A steering servo for rental cars carries a coloured shield on its roof, by which staff tell it from other types. The shield lies in a flat-floored recess 0.6 mm deep. At its floor the recess is 9.2 mm from front to back, 16.8 mm wide at the straight back edge and 13.2 mm wide near the front; the front edge bows out by 0.6 mm and the sides by 0.5 mm. Its corners have radii of 1.9 mm in front and 1.1 mm behind, and its walls lean outward by 8 degrees. The servo is rinsed and wiped after wet days, and knocked by fingers and tools. We need 5,000 a year.

Nothing loads this piece except wiping and knocks, so it has to fill its recess neatly and offer no edge to catch on. I mould it in blue polycarbonate: the colour goes right through, so scratches don't show another one, and at 5,000 a year a small mould is reasonable.

The outline follows the recess 0.1 mm inside it all round: 9 mm by 16.6 mm, with corners of 1.8 and 1.0 mm. That lets it drop in without forcing and keeps the gap even.

It is 1.0 mm thick and so stands 0.4 mm proud. The top edge is rounded by 0.5 mm, so the rounding starts just below the rim and a cloth slides over it. The back is flat; it is both the glue face and the mould's parting, and 3 degrees of draft on the sides releases the piece.

CAD program (CadQuery, mm):

```python
"""Badge."""

import cadquery as cq

BADGE = (-13.8, -4.8, 6.5, 8.3)
BADGE_T = 1.0


def shield(size, front_r, back_r):
    """Outline of the badge: straight at the back, arched at the front and the sides."""
    front, back, narrow, wide = size
    outline = (
        cq.Workplane("XY")
        .moveTo(front + 0.6, -narrow)
        .sagittaArc((back, -wide), -0.5)
        .lineTo(back, wide)
        .sagittaArc((front + 0.6, narrow), -0.5)
        .threePointArc((front, 0), (front + 0.6, -narrow))
        .close()
    )
    return (
        cq.Sketch()
        .face(outline.val())
        .vertices("<X")
        .fillet(front_r)
        .reset()
        .vertices(">X")
        .fillet(back_r)
        .reset()
    )


badge = (
    cq.Workplane("XY")
    .placeSketch(shield(BADGE, 1.8, 1.0))
    .extrude(BADGE_T, taper=3)
    .faces(">Z")
    .edges()
    .fillet(BADGE_T / 2)
)

result = badge
```
